An upright seam runs down each side of a delivery robot's body, with the covers' screws beside it, and a strip must hide both yet come off by hand for service. Heights are from the floor and distances from the body's axis: the skin's radius is 212 mm at 430 mm height, 206 at 633 and 205.5 at 784; the screws sit on flats that reach 14 mm to each side of the seam between 533 and 762 mm, with heads out to 207.7 mm. Behind the seam a 3 mm rail, its outer face at 201.5 mm, holds rubber grommets of 3 mm bore and 5 mm length at 520, 645 and 730 mm, and the covers leave 5 mm holes in front of them. The strip is wiped daily and brushed by luggage; with two on each robot, 4,000 are made a year.

No tool may be needed, so the strip plugs in. Three pegs of 3.1 mm grip the 3 mm grommets. They reach 1 mm past the rubber and have tapered tips that find the bore.

The flats ask for 28 mm of clear width inside. With 1.5 mm walls and sloping sides, the strip becomes about 34 mm wide. It runs from 310 to 875 mm with round ends, keeps its full width past all the flats, and narrows to about 30 mm near the foot, where the body flares. A strip from 428 to 784 mm would hide all the screws but only the middle of the seam, which runs from 260 to 882 mm: 168 mm would stay bare below it and 98 mm above. Any lower than 310 mm, the strip would cover the end of the lidar's slot.

The ends reach 210 and 145 mm past the outer pegs, so hook-and-loop tape, about 3.5 mm thick when closed, holds them to the skin. Each end has two pieces of 10 x 25 mm, one to each side of the seam, so that the covers still part. The 50 mm of seam below the strip and the 7 mm above are hidden by a peel-off tape in the covers' colour, which starts 10 mm under the strip and is renewed whenever the covers have been off; at 10 mm wide it passes beside the slot.

It stands 5 mm proud of the skin. Less the wall, that leaves a hollow 3.5 mm deep, and the highest screw heads clear it by about 1 mm. The edge leans only 7 degrees from square. With a sharp rim it would be a 5 mm step, on which a buckle or a case's corner could catch and tear the strip from its pegs. So the rim has a round of 3 mm outside and 1.5 mm inside. That leaves about 2.5 mm of steep edge at the foot. A buckle or a corner of 5 mm radius meets the round where it leans 22 degrees from square, and slides up over the rim if friction stays below 0.4; a much sharper one can still catch and pull the strip off. A rounded edge gives fingers little hold, so the foot of the lower end has a notch 15 mm wide and 1.5 mm high, where a fingernail lifts the strip.

Its back follows the body's curve, which calls for moulding; black ABS takes the knocks and the wiping. At 565 mm long and 1.5 mm thick, the strip is filled through two gates on its inside, a quarter of the length from each end, so that the melt runs only about 140 mm from each. The shape is the same to both sides of the seam, so one mould serves left and right.

The part in CadQuery (millimetres):

```python
"""Side strip. Covers the upright seam, but for its last bits, and the shells' screws, and pulls off by hand.

Pegs hold its middle, and hook-and-loop tape its ends.
"""

import math
import cadquery as cq

BODY_Z = 260
SILL_Z = 633
SHELL_TOP = 940
BODY = [(237, BODY_Z), (212, 430), (206, SILL_Z)]
SHELL_TOP_R = 205
STRIP_W, STRIP_L, STRIP_Z, STRIP_PROUD, STRIP_WALL = 34, 567, 591, 5, 1.5  # on the skin it runs from 310 to 875
STRIP_FOOT, STRIP_ROUND = 310, 3
NAIL_NOTCH = (15, 1.5)  # width and height; a fingernail lifts the strip here
PEG_D = 3.1
PEG_Z = (520, 645, 730)
GROMMET = (3, 6, 9, 1)
RAIL_X = 201.5
DECK_T = 3


def arc_radius(arc, z):
    """Radius at height z of a profile that is an arc through three points."""
    edge = cq.Edge.makeThreePointArc(*[cq.Vector(r, h, 0) for r, h in arc])
    centre = edge.arcCenter()
    return centre.x + math.copysign(math.sqrt(edge.radius() ** 2 - (z - centre.y) ** 2), arc[1][0] - centre.x)


def body_radius(z):
    waist = BODY[-1][0]
    return arc_radius(BODY, z) if z < SILL_Z else waist + (SHELL_TOP_R - waist) * (z - SILL_Z) / (SHELL_TOP - SILL_Z)


def body_form(inset):
    """The plain round body, below and above the sill."""
    foot, middle, sill = [(r - inset, z) for r, z in BODY]
    return (
        cq.Workplane("YZ")
        .moveTo(0, BODY_Z)
        .lineTo(*foot)
        .threePointArc(middle, sill)
        .lineTo(SHELL_TOP_R - inset, SHELL_TOP)
        .lineTo(0, SHELL_TOP)
        .close()
        .revolve(360, (0, 0), (0, 1))
    )


def strip_form(inset):
    """Its face follows the body in one smooth line, without the crease at the sill, so that the rim's round runs on unbroken."""
    face = [(body_radius(z) + STRIP_PROUD - inset, z) for z in range(BODY_Z, SHELL_TOP + 1, 40)]
    body = (
        cq.Workplane("YZ")
        .spline(face)
        .lineTo(0, face[-1][1])
        .lineTo(0, face[0][1])
        .close()
        .revolve(360, (0, 0), (0, 1))
    )
    return (
        cq.Workplane("YZ", origin=(200, 0, STRIP_Z))
        .slot2D(STRIP_L + 2 - 2 * inset, STRIP_W + 2 - 2 * inset, 90)
        .extrude(40, taper=7)
        .intersect(body)
        .edges()
        .filter(lambda e: e.BoundingBox().xmin > 201)
        .fillet(STRIP_ROUND - inset)  # the rim
    )


notch = (
    cq.Workplane("XY", origin=(150, 0, STRIP_FOOT - 10))
    .box(100, NAIL_NOTCH[0], 16, centered=(False, True, False))
    .intersect(body_form(-NAIL_NOTCH[1]))
)
strip = strip_form(0).cut(strip_form(STRIP_WALL)).cut(body_form(0)).cut(notch)

r, tip = PEG_D / 2, RAIL_X - DECK_T - GROMMET[3] - 1
for z in PEG_Z:
    root = body_radius(z) + STRIP_PROUD - STRIP_WALL / 2 - tip
    peg = (
        cq.Workplane("XY", origin=(tip, 0, z))
        .polyline([(0, 0), (0, r - 0.5), (1, r), (6, r), (root, r + 0.1), (root, 0)])
        .close()
        .revolve(360, (0, 0), (1, 0))
    )
    strip = strip.union(peg)

result = strip
```
